Two lengths of spray-boom tube meet end to end on each side of the drone, and they need a permanent joint that keeps them straight.

Both tubes are aluminium, 15.875 mm outside with a 0.9 mm wall. Set x = 0 where their ends touch, with x outward. Each tube has a level 3 mm cross hole, at x = -14 and x = 14. Inboard, a hose fitting ends at x = -45; a hose runs along below the tube and needs its place. Outboard there is free tube for more than 100 mm.

The boom's tip is 330 mm out. Someone will catch it with a sleeve or a branch: allow 20 N there, in any direction. Add constant vibration, fertiliser running along the tube, and sun. Annual need: 800.

At the joint, 20 N x 0.33 m gives 6.6 N m. An outside sleeve carries this with the least effort, because it is larger than the tubes it joins.

I use drawn 6061-T6 tube, 20.64 mm outside and 16.04 mm inside. Its section sees 12 MPa, while the boom tube beside it sees 44, so the sleeve is not the weak place. Being the same metal as the tubes, it sets up no corrosion couple with them.

The bore leaves about 0.08 mm all round for adhesive. At 56 mm long it laps each tube by 28 mm, nearly twice the tube's diameter, and stays 17 mm short of the hose fitting.

Fertiliser and vibration may weaken a bond over the years, so a 3 mm spring pin crosses the middle of each lap. The sleeve has matching holes 14 and 42 mm from one end, drilled level, where vertical bending stresses them least. It is sawn, drilled, tumbled and anodised.

The model, in CadQuery:

```python
"""Boom coupler. Here x = 0 is its inboard end, so the tubes meet at x = 28."""

import cadquery as cq

BOTH = (1, -1)
BOOM_TIP = (845, 1172)
COUPLER_LENGTH, COUPLER_D, COUPLER_BORE = 56, 20.637, 16.037
BOOM_PIN_D = 3
COUPLER_X, COUPLER_PIN_XS = BOOM_TIP[0] - COUPLER_LENGTH / 2, [BOOM_TIP[0] - s * COUPLER_LENGTH / 4 for s in BOTH]


def pin_holes(d, start, *xs):
    """Level cross holes in a length of the boom that begins at start."""
    return (
        cq.Workplane("XZ")
        .pushPoints([(x - start, 0) for x in xs])
        .circle(BOOM_PIN_D / 2)
        .extrude(d / 2 + 3, both=True)
    )


COUPLER_HOLES = pin_holes(COUPLER_D, COUPLER_X, *COUPLER_PIN_XS)

result = (
    cq.Workplane("YZ")
    .circle(COUPLER_D / 2)
    .circle(COUPLER_BORE / 2)
    .extrude(COUPLER_LENGTH)
    .cut(COUPLER_HOLES)
)
```
